When a small clockwork is wound, this wheel keeps its spring from unwinding through the key. It sits on the arbor's 1.6 mm square, on a shoulder 0.05 mm above a flat plate, and a 0.5 mm cross pin through the square holds it down from 0.65 mm above that plate. Winding is clockwise seen from above, and the spring pulls back with up to 45 mN m. The click that stops it is 0.6 mm thick and pivots 3.3 mm to the right of the arbor and 4.2 mm beyond it; its nose reaches in from the right, and a light spring keeps it there. Another lever leaves a radius of 3.4 mm about the arbor. No more than a tenth of a turn may be lost when the key is let go. 20 a year.

Losing no more than a tenth of a turn asks for at least ten teeth. I take twelve, which lose at most 30 degrees.

The wheel is laser-cut from 0.6 mm C45 sheet, the same thickness as the click, and then hardened and tempered because the nose drops onto the same few edges at every winding. It just fills the 0.6 mm between the arbor's shoulder and the cross pin, and runs 0.05 mm clear of the plate; a wheel that keeps the pin out is rubbed down on a stone. The tips stand at a radius of 2.9 mm and the roots at 2.4, so there is room to the neighbouring lever.

The spring's pull is 45 / 2.65 = 17 N on one tooth. Spread over 0.5 x 0.6 mm, that is 57 MPa. The steep flank is set so that the line of this force passes about 0.2 mm from the click's pivot, on the side that draws the nose in. The light spring then only has to bring the click home, not hold it.

The square hole is 1.65 mm, an easy fit on the arbor, and leaves 1.3 mm of steel from its corners to the roots.

CAD program (build123d, mm):

```python
"""Ratchet."""

import math
from build123d import *

SEAM = 0.05  # play of the square hole on the arbor
SQUARE = 1.6
RATCHET_TEETH = 12
RATCHET_R = 2.9
RATCHET_ROOT = 2.4
RATCHET_LEAN = 1
SHEET = 0.6


def polar(centre, radius, angle):
    return centre[0] + radius * math.cos(math.radians(angle)), centre[1] + radius * math.sin(math.radians(angle))


with BuildPart() as ratchet:
    with BuildSketch():
        Polygon(*(polar((0, 0), radius, 360 * k / RATCHET_TEETH - lean) for k in range(RATCHET_TEETH) for radius, lean in ((RATCHET_R, RATCHET_LEAN), (RATCHET_ROOT, 0))), align=None)
        Rectangle(SQUARE + SEAM, SQUARE + SEAM, mode=Mode.SUBTRACT)
    extrude(amount=SHEET)

result = ratchet.part
```
